This body turns on the waist of a painting robot, houses the waist and shoulder drives and bears the arm, in solvent mist and with 20 mbar of air inside; 200 are needed a year. From the waist axis and the waist reducer's downward seat, the shoulder axis lies level, 180 mm forward and 233 up, its seat facing right, 86 from the middle; each reducer and its motor adapter fill a Ø160 bore 49 deep, with sixteen M8 on Ø175, and behind sits a 130 mm square servo (165 over corners), 176 long at the waist, 192 at the shoulder, both removable. A fixed drum, 320 across with a Ø306 rim, ends 14 above the waist seat, a V-ring round the rim seals against this body 2 higher, a harness guide needs a 37 × 61 slot centred 118.5 behind the axis and 3 to the right, cables leave right by an M40 gland, a hoist lifts the robot here, and an overrun puts 4.1 kN m on the shoulder seat.

Two large seats at right angles and a closed, airtight room suit one cored casting. At 200 a year I choose sand-cast A356 with 10 mm walls, and machine the seats.

The flanks stand 196 mm apart. A barrel about 204 mm across surrounds the shoulder drive, and its far end is bored Ø176, so the 165 mm motor comes out sideways. The back is open from 143 mm above the waist seat. The waist motor, whose top is at 225, lifts out there. Screwed covers on gaskets close the back and the barrel's end, and keep the air in.

Each Ø160 bore starts with a cone for the reducer's O-ring and has a groove for the adapter's. In an overrun each M8 takes 4,100/(16 × 0.0875) = 2.9 kN across.

Below, a Ø348 skirt runs 2 mm over the drum and covers its edge. Its underside is turned smooth, since the V-ring's lip rubs there. The floor has the harness slot, and a round boss on the right takes the gland. Three bosses are tapped M10 for eye bolts.

The model, in CadQuery:

```python
"""Turret. The origin is on the waist axis (J1), under the robot's foot, 162 below the waist reducer's seat; x points forward, y left, z up. J2 is the shoulder."""

import math
import cadquery as cq

SHOULDER_X, SHOULDER_Z = 180, 395  # J2 from the middle of the foot
DRAFT = 1.2  # degrees, on cast walls
SLOPE = math.tan(math.radians(DRAFT))
LEAD = 0.5  # lead-in chamfer of bores and spigots
EDGE = 0.5  # cut edges that a hand meets are broken so much; small pieces are tumbled instead
RING_LEAD, RING_LEAD_L = 0.9, 2.5  # the cone of 20 degrees that an O-ring slides over
MARK_D = 4
MARK_DEPTH = 3
PITCH = {5: 0.8, 8: 1.25, 10: 1.5}
FINE = {10: 1}
X, Y, Z = cq.Vector(1, 0, 0), cq.Vector(0, 1, 0), cq.Vector(0, 0, 1)
SERVO_FRAME = 130
LARGE_OD, LARGE_PILOT, LARGE_BELOW = 190, 160, 30
LARGE_PCD, LARGE_COUNT, LARGE_SCREW, LARGE_LUG_PCD = 175, 16, 8, 146
ADAPTER_T = 17
ADAPTER_GAP = 2
MOTOR_Z = -(LARGE_BELOW + ADAPTER_GAP + ADAPTER_T)
O_GROOVE_DEPTH = 1.5
O_GROOVE_WIDTH = 2.8
O_GROOVE_Z = 8
LUG_T, LUG_SCREW, CAST_STOCK = 14, 5, 2
OUTLET = 10
OUTLET_NECK = (4, 3.5)
BAND = (30, 21)
J1_SEAT = 162
SKIRT_R, SKIRT_Z, SKIRT_TOP = 174, 178, 198
TURRET_R, TURRET_HALF, TURRET_WALL, TURRET_FLOOR, RIM_Z, RIM_W = 152, 98, 10, 194, 305, 18
TURRET_CORNER = 14
NOSE_LOW, NOSE_HIGH = (105, 148, 55), (128, 226, 62)  # where the flank ends, front, half width of the front
SEAM_X = 67
ROOF_Z = 436
ROOF_SLOPE = 0.4
ROOF_BEVEL = 29
COVER_SCREWS = [(-42, 89), (-42, -89), (-131, 56), (-131, -56)]
COVER_DOWEL_X, COVER_DOWEL_Y, COVER_DOWEL_LEAN = 40, 88, 15  # they lean back, so the screws draw the cover against its front gasket too
BARREL_R, BARREL_END, BARREL_BORE, J2_SEAT = 102, 122, 176, -86
SHOULDER_COVER_PCD = 187
DRUM_SPIGOT = 3
GLAND_AT = (2, 253)
GLAND_BOSS = 92
GLAND_BLEND = 5
GLAND_Y = -142
GLAND_THREAD = 40
GLAND_WALL = 8
POST_AT, POST_BOSS, POST_TOP = (-96, -114), 26, 298
EYE, EYE_X, EYE_TOP = 10, 245, 488  # eye bolts lift the folded robot by a boss on each flank and one on the barrel; in use, the right flank's boss bears a post for hoses
ZERO_X, ZERO_PAD, ZERO_PAD_TOP = -164, 20, 209
FLANK_EARTH = (72, 235, 18)  # x, z and pitch of two earth screws
GUIDE_X, GUIDE_Y, GUIDE_BEND, GUIDE_WALL, GUIDE_ROUND, GUIDE_PLAY = -118.5, -33, 33, 2.5, 5, 0.5  # the harness turns up through the floor: mouth and inner radius
GUIDE_TAB, GUIDE_SCREWS = (30, 18, 4), 16
HUB_R = 106
DRILL_POINT = 0.3  # its length, as a share of the diameter


def face(origin, out, across=X):
    """A working plane: it looks along out."""
    return cq.Plane(origin, across, out)


def raised(plane, height):
    return cq.Plane(plane.origin + plane.zDir * height, plane.xDir, plane.zDir)


def radial(seat, angle, r, z, tilt=0):
    """A plane that looks outward from the seat's axis; tilt turns it toward the seat's z."""
    return cq.Plane(cq.Location(seat) * cq.Location((0, 0, 0), (0, 0, 1), angle) * cq.Location((r, 0, z), (0, 1, 0), 90 - tilt))


def polar(r, angle):
    return r * math.cos(math.radians(angle)), r * math.sin(math.radians(angle))


def ring(pcd, count):
    return [polar(pcd / 2, 360 * k / count) for k in range(count)]


def mirrored(spots):
    """The same spots, seen from the other side."""
    return [(x, -y) for x, y in spots]


def outline(points):
    """A flat face through (x, y); a third number rounds that corner."""
    sketch = cq.Sketch().polygon([p[:2] for p in [*points, points[0]]])
    for x, y, r in (p for p in points if len(p) > 2):
        sketch = sketch.vertices(cq.selectors.NearestToPointSelector((x, y, 0))).fillet(r).reset()
    return sketch


def rounded(w, h, r):
    return cq.Sketch().rect(w, h).vertices().fillet(r).reset()


def spun(points, plane=cq.Plane.XY()):
    """A body of revolution about the plane's z, through (r, z); a third number rounds that corner."""
    return cq.Workplane(cq.Plane(plane.origin, plane.xDir, plane.yDir * -1)).placeSketch(outline(points)).revolve()


def prism(sketch, plane, start, end, taper=0):
    """The sketch, drawn on the plane, from z = start to end, narrowing by taper degrees."""
    return cq.Workplane(raised(plane, start)).placeSketch(sketch).extrude(end - start, taper=taper)


def rod(d, plane, start, end):
    return cq.Workplane(raised(plane, start)).circle(d / 2).extrude(end - start)


def loft(*sections):
    return cq.Workplane(obj=cq.Solid.makeLoft(list(sections), True))


def holes(plane, spots, d, depth, edge=0, tip=None):
    """Tools for holes below the plane, with their mouths broken by edge; tip is the rest of the profile, through (r, z)."""
    mouth = [(d / 2 + edge, 0), (d / 2, -edge)] if edge else [(d / 2, 0)]
    tool = spun([(0, 0), *mouth, (d / 2, -depth), *(tip or [(0, -depth)])]).val()
    return cq.Workplane(plane).pushPoints(spots).eachpoint(lambda loc: tool.moved(loc), True)


def pilot(d, pitch):
    """Diameter of the drilling that comes before a tap."""
    return round((d - pitch) * 20) / 20


def tapped(plane, spots, d, depth, fine=False, edge=0):
    pitch = (FINE if fine else PITCH)[d]
    r, end = pilot(d, pitch) / 2, depth + 2.5 * pitch
    return holes(plane, spots, d, depth, edge, [(r, -depth), (r, -end), (0, -end)])


def zero_mark(seat, angle, r, z):
    """One of two holes across a joint: a two-pin gauge drops into both when the axis is at zero."""
    return holes(radial(seat, angle, r + 1, z), [(0, 0)], MARK_D, MARK_DEPTH + 1)


def rim_of(part, plane):
    """The outline of the part's face that lies in the plane."""
    faces = part.faces(cq.selectors.ParallelDirSelector(plane.zDir)).filter(lambda f: abs(plane.toLocalCoords(f.Center()).z) < 1e-3)
    return max(faces.vals(), key=lambda f: f.Area()).outerWire().Edges()


def drive_core(seat):
    """The cored room for a cycloidal drive: round for the reducer, square for the motor's flange."""
    flange = rounded(SERVO_FRAME + 4, SERVO_FRAME + 4, SERVO_FRAME / 8)
    return rod(LARGE_PILOT - 6, seat, 0, MOTOR_Z + CAST_STOCK).union(prism(flange, seat, MOTOR_Z - LUG_T - 1, MOTOR_Z + CAST_STOCK))


def drive_bore(seat):
    """The H7 seat of reducer and adapter: a cone at its mouth for the reducer's O-ring, and the groove for the adapter's."""
    r, floor = LARGE_PILOT / 2, MOTOR_Z
    a, b = (floor + O_GROOVE_Z + side * O_GROOVE_WIDTH / 2 for side in (1, -1))
    return spun([(0, 0), (r + RING_LEAD, 0), (r, -RING_LEAD_L), (r, a), (r + O_GROOVE_DEPTH, a), (r + O_GROOVE_DEPTH, b), (r, b), (r, floor), (0, floor)], seat)


def drive_holes(seat):
    return [
        tapped(seat, ring(LARGE_PCD, LARGE_COUNT), LARGE_SCREW, 2 * LARGE_SCREW + 4),
        tapped(raised(seat, MOTOR_Z), ring(LARGE_LUG_PCD, 4), LUG_SCREW, 10),
    ]


def outlet_holes(seat, angle, length, tilt=0):
    """A grease outlet from the gap between reducer and adapter: its thread, its drilling and its neck."""
    mouth = raised(radial(seat, angle, LARGE_PILOT / 2, -LARGE_BELOW - ADAPTER_GAP / 2, tilt), length)
    d, neck = OUTLET_NECK
    drilling = pilot(OUTLET, FINE[OUTLET])
    return [
        tapped(mouth, [(0, 0)], OUTLET, OUTLET + 4, fine=True),
        holes(mouth, [(0, 0)], drilling, length - neck, tip=[(0, neck - length - DRILL_POINT * drilling)]),
        holes(raised(mouth, neck - length), [(0, 0)], d, neck + 1),
    ]


J1_FACE = face((0, 0, J1_SEAT), -Z)
J2_FACE = face((SHOULDER_X, J2_SEAT, SHOULDER_Z), -Y)
J2_AXIS = face((SHOULDER_X, 0, SHOULDER_Z), Y)
BARREL_FACE = face((SHOULDER_X, BARREL_END, SHOULDER_Z), Y)
GLAND_FACE = face((GLAND_AT[0], GLAND_Y, GLAND_AT[1]), -Y)
GROUND = face((0, 0, 0), Z)
RIM_FACE, SKIRT_FACE, EYE_FACE = raised(GROUND, RIM_Z), face((0, 0, SKIRT_Z), -Z), raised(GROUND, EYE_TOP)
POST_SPOTS, FLANK_FACE = [POST_AT, *mirrored([POST_AT])], face((FLANK_EARTH[0], -TURRET_HALF, FLANK_EARTH[1]), -Y, -Z)
FLANK_SPOTS = [(side * FLANK_EARTH[2] / 2, 0) for side in (1, -1)]
LEAN_COS, LEAN_SIN = polar(1, COVER_DOWEL_LEAN)
COVER_DOWEL_FACE = face((COVER_DOWEL_X, 0, RIM_Z), cq.Vector(-LEAN_SIN, 0, LEAN_COS), cq.Vector(LEAN_COS, 0, LEAN_SIN))
COVER_DOWELS = [(0, COVER_DOWEL_Y), (0, -COVER_DOWEL_Y)]
GUIDE_SIZE = [size + 2 * (GUIDE_PLAY + GUIDE_WALL) for size in BAND]
GUIDE_REACH = GUIDE_BEND + GUIDE_SIZE[1]
GUIDE_SPOTS = [(GUIDE_X + side * GUIDE_SCREWS / 2, GUIDE_Y + GUIDE_REACH + GUIDE_TAB[1] / 2) for side in (1, -1)]
TURRET_HOLES = [
    *drive_holes(J1_FACE),
    tapped(SKIRT_FACE, mirrored(GUIDE_SPOTS), 5, 10),
    *drive_holes(J2_FACE),
    tapped(BARREL_FACE, ring(SHOULDER_COVER_PCD, 6), 5, 12),
    tapped(RIM_FACE, COVER_SCREWS, 5, 12),
    tapped(raised(GROUND, POST_TOP), POST_SPOTS, EYE, 2 * EYE, edge=EDGE),
    tapped(EYE_FACE, [(EYE_X, 0)], EYE, 2 * EYE, edge=EDGE),
    holes(raised(COVER_DOWEL_FACE, 1), COVER_DOWELS, 6, 13),
    holes(FLANK_FACE, FLANK_SPOTS, 5, TURRET_WALL + 1),
    holes(raised(GROUND, ZERO_PAD_TOP), [(ZERO_X, 0)], MARK_D, ZERO_PAD_TOP - SKIRT_Z, edge=EDGE),  # a pin drops through it into the base when J1 is at zero
    zero_mark(J2_FACE, 0, BARREL_R - 2, -6),
    *outlet_holes(J1_FACE, 105, 95, tilt=3),
    *outlet_holes(J2_FACE, 30, 21.5),
]


def plan(inset, nose, z):
    """The turret from above, at z: round behind, flat flanks, and a nose or a straight cut in front."""
    r, half, pointed = TURRET_R - inset, TURRET_HALF - inset, isinstance(nose, tuple)
    x = -math.sqrt(r * r - half * half)
    right = [(nose[0] - inset / 2, -half), (nose[1] - inset, inset / 2 - nose[2])] if pointed else [(nose, -half)]
    crest = [(nose[1] - inset + 3, 0)] if pointed else []
    wire = (
        cq.Workplane("XY")
        .polyline([(x, -half), *right, *crest, *mirrored(right[::-1]), (x, half)])
        .threePointArc((-r, 0), (x, -half))
        .wire()
        .val()
    )
    wire = wire.fillet2D(TURRET_CORNER, [v for v in wire.Vertices() if v.X < 0 or (pointed and abs(v.Y) > 1)])
    lifted = lambda edge, *shares: [edge.positionAt(share) + Z * z for share in shares]
    return cq.Wire.assembleEdges(
        [cq.Edge.makeLine(*lifted(e, 0, 1)) if e.geomType() == "LINE" else cq.Edge.makeThreePointArc(*lifted(e, 0, 0.5, 1)) for e in wire.Edges()]
    )


def gable(x, inset=0.0, low=RIM_Z - 1):
    """The turret's section at x, above the rim."""
    half, top, bevel = TURRET_HALF - inset, ROOF_Z - inset + ROOF_SLOPE * x, ROOF_BEVEL - inset / 2
    return [(half, low), (half, top - bevel), (half - bevel, top), (0, top + 1.5), (bevel - half, top), (-half, top - bevel), (-half, low)]


def turret_skin():
    body = loft(plan(0, NOSE_LOW, SKIRT_TOP - 4), plan(0, NOSE_HIGH, RIM_Z + 6), plan(0, NOSE_HIGH, RIM_Z + 50))
    cover = cq.Workplane("XY", origin=(SEAM_X - 300, 0, RIM_Z)).box(300, 400, 400, centered=(False, True, False))  # the cover's place
    front = (
        cq.Workplane("YZ")
        .workplane(offset=SEAM_X)
        .polyline(gable(SEAM_X, 0, RIM_Z + 30))
        .close()
        .workplane(offset=NOSE_HIGH[0] - 8 - SEAM_X)
        .polyline(gable(SEAM_X + 22, 0, RIM_Z + 30))
        .close()
        .loft(ruled=True)
    )
    hub = spun([(0, -1), (HUB_R + 2, -1), (HUB_R + 3, 20), (0, 20)], raised(J2_FACE, 1))  # room for the arm's hub
    barrel = spun([(0, J2_SEAT), (BARREL_R + SLOPE * J2_SEAT, J2_SEAT), (BARREL_R, 0), (BARREL_R - SLOPE * BARREL_END, BARREL_END), (0, BARREL_END)], J2_AXIS)
    skirt = spun([(0, J1_SEAT), (LARGE_OD / 2 + 2, J1_SEAT), (LARGE_OD / 2 + 2, SKIRT_Z), (SKIRT_R, SKIRT_Z), (SKIRT_R, SKIRT_TOP, 4), (TURRET_R + 8, SKIRT_TOP + 1.5), (TURRET_R - 12, SKIRT_TOP + 3), (0, SKIRT_TOP + 6)])
    plinth = loft(plan(-9, NOSE_LOW, SKIRT_TOP - 2), plan(-8, NOSE_LOW, SKIRT_TOP + 7), plan(2, NOSE_LOW, SKIRT_TOP + 12))
    gland = spun([(0, -50), (GLAND_BOSS / 2 + 5, -50), (GLAND_BOSS / 2 + 5, GLAND_Y + TURRET_HALF + 0.5), (GLAND_BOSS / 2, GLAND_Y + TURRET_HALF + 6, 2 * GLAND_BLEND), (GLAND_BOSS / 2 - 2, 0, 5), (0, 0)], GLAND_FACE)
    web = prism(rounded(50, 34, 3), face((GLAND_AT[0], GLAND_Y, SKIRT_TOP + 11), -Y), GLAND_Y + TURRET_HALF - 4, -6, 2)  # fills the slit under the boss
    x, y, r = *POST_AT, POST_BOSS / 2
    boss = [(x + r + 1, -TURRET_HALF + 3), (x - r - 1, -TURRET_HALF + 3), (x - r, y - r, 10), (x + r, y - r, 10)]
    post = prism(outline(boss), GROUND, SKIRT_TOP - 2, POST_TOP)
    eye = rod(POST_BOSS, face((EYE_X, 0, 0), Z), SHOULDER_Z + 55, EYE_TOP)
    zero_pad = prism(rounded(ZERO_PAD, ZERO_PAD, 3), face((ZERO_X + 5, 0, 0), Z), SKIRT_TOP - 2, ZERO_PAD_TOP)
    return (
        body.cut(cover)
        .union(front)
        .cut(hub)
        .union(barrel)
        .union(skirt)
        .union(plinth)
        .union(gland)
        .union(web)
        .union(post)
        .union(post.mirror("XZ"))
        .union(eye)
        .union(zero_pad)
    )


def turret_room():
    """The cored inside: both motors' rooms and the way to the conduit gland."""
    return (
        loft(plan(TURRET_WALL, NOSE_LOW, TURRET_FLOOR), plan(TURRET_WALL, (NOSE_HIGH[0] - 3, NOSE_HIGH[1] - 16, NOSE_HIGH[2]), RIM_Z - RIM_W))
        .union(loft(plan(RIM_W, NOSE_HIGH[0], RIM_Z - RIM_W - 1), plan(RIM_W, NOSE_HIGH[0], RIM_Z)))
        .union(cq.Workplane("YZ").workplane(offset=SEAM_X - 1).polyline(gable(SEAM_X, RIM_W + 1)).close().extrude(NOSE_HIGH[0] - 8 - (SEAM_X - 1)))
        .union(prism(rounded(84, 84, 20), face((SHOULDER_X - 32, 14, 0), Z), RIM_Z - RIM_W - 2, SHOULDER_Z - 40))
        .cut(rod(2 * (LARGE_OD / 2 + 2), J1_FACE, 0, MOTOR_Z - LUG_T))
        .cut(rod(2 * BARREL_R - 6, J2_FACE, 30, MOTOR_Z - LUG_T))
        .union(rod(BARREL_BORE - 4, J2_AXIS, J2_SEAT - MOTOR_Z + LUG_T, BARREL_END))
        .union(drive_core(J1_FACE))
        .union(drive_core(J2_FACE))
        .union(rod(GLAND_BOSS - 20, GLAND_FACE, -GLAND_WALL, -60))
        .union(rod(GLAND_THREAD - 6, GLAND_FACE, 0, -GLAND_WALL - 1))
    )


def guide_slot():
    slot = rounded(GUIDE_SIZE[0] + 2 * GUIDE_PLAY, GUIDE_REACH + 2 * GUIDE_PLAY, GUIDE_ROUND + GUIDE_PLAY)
    return prism(slot, face((GUIDE_X, GUIDE_Y + GUIDE_REACH / 2, 0), Z), SKIRT_Z, TURRET_FLOOR + 1)


def make_turret():
    turret = (
        turret_skin()
        .cut(turret_room())
        .cut(drive_bore(J1_FACE))
        .cut(drive_bore(J2_FACE))
        .cut(holes(BARREL_FACE, [(0, 0)], BARREL_BORE, DRUM_SPIGOT + 3, LEAD))
        .cut(holes(GLAND_FACE, [(0, 0)], GLAND_THREAD + 0.5, GLAND_WALL + 1, LEAD))
        .cut(guide_slot())
    )
    turret = turret.newObject([edge for cut in (SKIRT_FACE, EYE_FACE, BARREL_FACE) for edge in rim_of(turret, cut)]).chamfer(EDGE)
    for pattern in TURRET_HOLES:
        turret = turret.cut(pattern)
    return turret


result = make_turret()
```
